The neck turns on a robot's top plate and carries the servo that nods its head.

- Datum: the turning axis, with z = 0 on the plate's top.
- Turning servo's horn: 19 mm across, face at z = -4.3 inside a 22 mm hole, four M2.5 threads on a 13 mm circle.
- Nodding servo: 51.1 x 21.4 x 32.6 mm, upright, its output axis level and across the robot at z = 131, 11.1 mm from its upper end. Two M2.5 threads in its rear face, 20 mm apart, at z = 101.
- Head lugs swing 13 mm round that axis.
- Cable grommets 2 mm high stand on the plate from 86 mm off the turning axis.
- The servo's lead leaves at its lower end and must get out to the rear.
- Up to 3 N m about either axis; head about 0.4 kg.
- 20 a year, in full view.

A hollow shell with a servo pocket inside would need a cored mould. At 20 a year I print it in PA12 powder, in one piece with 3 mm walls (2.7 mm at the pocket's sides), then fill and paint it.

The body is 113 mm high and 32 mm thick, and narrows from 168 mm at its foot to 82 at the top. The foot's corners lie 85.5 mm from the axis, just inside the grommets. It runs 1 mm above the plate. A 19 mm boss reaches 5.3 mm down to the horn.

The servo stands in a pocket 33.2 x 21.8 mm and 23 mm deep, held by two screws from behind. The pocket is open below, so the four horn screws are driven down through it before the servo goes in. The neck ends at z = 114, 4 mm under the swinging lugs. A 14 mm hole in the back lets the lead out.

The part in build123d (millimetres):

```python
"""Neck. Hollow, with a socket for the pitch servo in its top and a boss for the pan servo's horn below.
z = 0 is its underside, 1 mm above the plate's top; +y is the rear."""

from dataclasses import dataclass
from build123d import *

TOP_T, TOP_Z = 8, 555
NECK_T = 32
NECK_WALL = 3
NECK_Z, NECK_H, NECK_FOOT, NECK_TOP, NECK_KNEE, NECK_BLEND = TOP_Z + 1, 113, 84, 41, 72, 60
PITCH_Z = 686
SERVO_LEN, SERVO_NOSE, SERVO_W, SERVO_CASE, SERVO_SPAN = 51.1, 11.1, 21.4, 16.3, 20
HORN_D, HORN_PCD = 19, 13
SERVO_FLANK_HOLES = [(-30, -10), (-30, 10)]
NECK_GROMMETS = [(-45, 64), (22, 72)]
CABLE_HOLE = 14
PITCHES = {2: 0.4, 2.5: 0.45, 3: 0.5, 4: 0.7, 5: 0.8, 6: 1, 8: 1.25}
CLEARANCE = {2: 2.4, 2.5: 2.9, 3: 3.4, 4: 4.5, 5: 5.5, 6: 6.6, 8: 9}
UP = (Align.CENTER, Align.CENTER, Align.MIN)
DOWN = (Align.CENTER, Align.CENTER, Align.MAX)
FLIP = Rot(180, 0, 0)


@dataclass(frozen=True)
class Holes:
    """Holes of one kind. At each place z points out of the metal."""
    places: list
    d: float
    depth: float
    tap: bool = False
    through: bool = True
    seat: tuple = ()  # counterbore: diameter, depth
    sink: float = 0  # 90 degree countersink: diameter
    fine: float = 0  # the pitch of a fine thread
    ream: bool = False

    pitch = property(lambda h: h.fine or PITCHES.get(h.d, 0))
    core = property(lambda h: h.d - h.pitch if h.tap else round(h.d - 0.2, 1) if h.ream else h.d)
    drilled = property(lambda h: h.depth if h.through else h.depth + 2 * h.pitch * h.tap + 0.6 * h.ream)


def drill(*kinds):
    """Cuts the holes into the part that is being built."""
    for h in kinds:
        mouth = [(h.sink / 2, 0.3), (h.sink / 2, 0), (h.d / 2, (h.d - h.sink) / 2)] if h.sink else [(h.seat[0] / 2, 0.3), (h.seat[0] / 2, -h.seat[1]), (h.d / 2, -h.seat[1])] if h.seat else [(h.d / 2, 0.3)]
        end = [(h.d / 2, -h.depth), (h.core / 2, -h.depth), (h.core / 2, -h.drilled), (0, -h.drilled)] if h.drilled > h.depth else [(h.d / 2, -h.depth - 0.5 * h.through), (0, -h.depth - 0.5 * h.through)]
        with Locations(*h.places):
            add(Solid.revolve(half_section((0, 0.3), *mouth, *end).face(), 360, Axis.Z), rotation=(0, 0, 50), mode=Mode.SUBTRACT)


def outline(*corners, plane=Plane.XY):
    """A polygon. A third number breaks that corner: a chamfer, or a radius if it is negative."""
    with BuildSketch(plane) as sketch:
        with BuildLine():
            Polyline(*[c[:2] for c in corners], close=True)
        make_face()
        for c in corners:
            if len(c) > 2:
                corner = sketch.vertices().sort_by_distance((*c[:2], 0))[0]
                chamfer(corner, c[2]) if c[2] > 0 else fillet(corner, -c[2])
    return sketch.sketch


def half_section(*corners):
    """Half the section of a round piece, from corners (r, z)."""
    return outline(*corners, plane=Plane.XZ)


def spaced(count, half_step=True):
    return [(k + 0.5 * half_step) * 360 / count for k in range(count)]


def on_circle(r, z, angles, way=1):
    """Places on a face that looks along +z, or along -z if way is -1."""
    return [Rot(0, 0, a) * Pos(r, 0, z) * (FLIP if way < 0 else Pos()) for a in angles]


def facing(at, way, x=None):
    return Plane(origin=at, x_dir=x, z_dir=way).location


NECK_BOSS = NECK_Z - (TOP_Z - TOP_T - SERVO_CASE + SERVO_SPAN)


def neck_outline(inset, top):
    side = [(NECK_FOOT - 2 * inset, inset), (NECK_TOP - inset, NECK_KNEE - inset / 3, -NECK_BLEND - inset), (NECK_TOP - inset, top)]
    return outline(*side, *[(-x, *rest) for x, *rest in side[::-1]], plane=Plane.XZ)


def horn_places(z, way=1):
    return on_circle(HORN_PCD / 2, z, spaced(4), way)


def neck_holes():
    """Down into the pan servo's horn; from behind into the pitch servo; for that servo's cable."""
    rear = lambda x, z: facing((x, NECK_T / 2, z), (0, 1, 0))
    return [Holes(horn_places(NECK_WALL), CLEARANCE[2.5], NECK_WALL + NECK_BOSS), Holes([rear(z, PITCH_Z - NECK_Z + x) for x, z in SERVO_FLANK_HOLES], CLEARANCE[2.5], (NECK_T - SERVO_W) / 2),
            Holes([rear(NECK_GROMMETS[1][0], 40)], CABLE_HOLE, NECK_WALL)]


socket_floor = PITCH_Z - NECK_Z - SERVO_LEN + SERVO_NOSE
with BuildPart() as neck:
    extrude(neck_outline(0, NECK_H), amount=NECK_T / 2, both=True)
    fillet([e for e in neck.edges() if abs(e.center().Y) > NECK_T / 2 - 0.1 and 1 < e.center().Z < NECK_H - 1], 2)
    extrude(neck_outline(NECK_WALL, NECK_H - NECK_WALL), amount=NECK_T / 2 - NECK_WALL, both=True, mode=Mode.SUBTRACT)
    with Locations((0, 0, socket_floor)):
        Box(2 * (SERVO_CASE + NECK_WALL), NECK_T - 2, NECK_H - socket_floor, align=UP)
        with Locations((0, -0.2, 0)):
            Box(2 * SERVO_CASE + 0.6, SERVO_W + 0.4, NECK_H, align=UP, mode=Mode.SUBTRACT)
    Cylinder(HORN_D / 2, NECK_BOSS, align=DOWN)
    drill(*neck_holes())

result = neck.part
```
